At each end of a servo motor's rotor a plate clamps the 50 mm stack of steel sheets and gives metal that can be drilled away to balance it; 20,000 are needed a year. The stack is 48 mm across and carries magnets out to 54 mm, the whole rotor must pass through a 56 mm bore, and the steel shaft offers a 24.04 mm seat, 8 mm long beside the stack. The rotor turns at 3,000 rpm and reaches 130 °C.

The plate covers the ends of the magnets, so steel would short their field. Brass doesn't, it is heavy enough for balancing, and C360 turns quickly from bar.

The disc is 53 mm across and 3 mm thick. It backs up the magnets' ends and clears the 56 mm bore by 1.5 mm all round. A 30 mm hub brings the length on the shaft to the full 8 mm, for grip and squareness.

The bore is 23.98 mm, 0.06 mm tight. Brass outgrows the steel by 8.5 × 10⁻⁶ × 110 × 24 = 0.022 mm at 130 °C, so 0.038 mm remains. Heated to 250 °C the bore opens by 0.11 mm and the plate drops on without force. A 0.3 mm chamfer at both mouths leads it over the seat.

The model, in CadQuery:

```python
"""Balance plate. Clamps the rotor's stack at z = 0; the dimples drilled in its disc at balancing are left out"""

import cadquery as cq

CORE_BORE = 24
CORE_PRESS = 0.04
BALANCE_D, BALANCE_THICK, BALANCE_HUB_D, BALANCE_LENGTH, BALANCE_LEAD_IN = 53, 3, 30, 8, 0.3
BALANCE_PRESS = 0.06  # tighter than the sheets: brass outgrows the shaft when hot
BALANCE_BORE = CORE_BORE + CORE_PRESS - BALANCE_PRESS


plate = (
    cq.Workplane("XY")
    .circle(BALANCE_D / 2)
    .extrude(BALANCE_THICK)
    .faces(">Z")
    .workplane()
    .circle(BALANCE_HUB_D / 2)
    .extrude(BALANCE_LENGTH - BALANCE_THICK)
    .faces(">Z")
    .workplane()
    .hole(BALANCE_BORE)
    .edges(cq.selectors.RadiusNthSelector(0))
    .chamfer(BALANCE_LEAD_IN)
)

result = plate
```
